A powered leg hangs from the arm of a walking trainer by this bracket, which must pass on 1,000 N at the foot, acting 155 mm behind the hip's axis and 115 mm inboard of the hip plate's outer face. From that axis and that face: the plate's neck is 44 mm wide and has four M6 screws ±11 mm fore and aft, 74 and 98 mm up, and two 5 mm pins at ±13 mm, 86 mm up, that stand out 14 mm; the arm's flat looks down from 107 mm up, 99 mm outboard, with two M8 threads 22 mm apart fore and aft. A round joint cover of 61 mm radius turns underneath; two brackets go into each of 100 machines a year.

The space is a slab between the turning cover and the arm. The bracket fills it from 64 mm, 3 mm clear of the cover, to 107 mm, and is milled from 6061 plate.

The foot's offset to the rear twists it with 155 N m. A pocket from below removes the middle but leaves a 12 mm roof and two 7 mm walls. As an open channel this has about 57 MPa of shear in the roof, some 99 MPa equivalent, against 310 / 2.5 = 124. Sideways bending, 198 N m at the pocket's outer end, adds little.

The inner face has four blind M6 threads 12 mm deep and two 5 mm holes 16 mm deep. The pins take the joint's torque in shear, so it does not rest on screw friction.

The M8 heads sink 23 mm into the underside, out of the cover's way, which leaves 20 mm under them. Width equals the neck's 44 mm, and the outer corners are rounded to 10 mm.

The part in CadQuery (millimetres):

```python
"""Hip bracket."""

import cadquery as cq

ARM_X = 335
ARM_Z = 1040
SLEEVE_FLAT = 21
HIP_X = 236
HIP_Z = 912
NECK_W = 44
NECK_HOLES = [(x, z) for z in (74, 98) for x in (-11, 11)]
SHEAR_PIN = (5, 24)
NECK_PINS = [(-13, 86), (13, 86)]
COVER_R = 61
PITCH = {6: 1}  # ISO 261 coarse
CLEAR = {8: 9}  # ISO 273, medium

reach, low, high = ARM_X - HIP_X, COVER_R + 3, ARM_Z - SLEEVE_FLAT - HIP_Z
west = cq.Workplane(cq.Plane((0, 0, 0), (0, -1, 0), (-1, 0, 0)))
bottom = cq.Workplane(cq.Plane((0, 0, low), (1, 0, 0), (0, 0, -1)))

pocket = (
    cq.Workplane("XY", origin=(24, 0, low))
    .box(reach - 16 - 24, NECK_W - 14, high - 12 - low, centered=(False, True, False))
    .edges("|Z")
    .fillet(8)
)

bracket = (
    cq.Workplane("XY", origin=(0, 0, low))
    .box(reach + 17, NECK_W, high - low, centered=(False, True, False))
    .edges("|Z and <X")
    .fillet(2)
    .edges("|Z and >X")
    .fillet(10)
    .cut(pocket)
)

# Threads are plain at their major diameter; a blind hole's core goes three pitches deeper.
bracket = (
    bracket.copyWorkplane(west)
    .pushPoints(NECK_HOLES)
    .hole(6, 12)
    .pushPoints(NECK_HOLES)
    .hole(6 - PITCH[6], 12 + 3 * PITCH[6])
    .pushPoints(NECK_PINS)
    .hole(SHEAR_PIN[0], 16)
)

bracket = (
    bracket.copyWorkplane(bottom)
    .pushPoints([(reach, -11), (reach, 11)])
    .cboreHole(CLEAR[8], 14, high - low - 20)
)

result = bracket
```
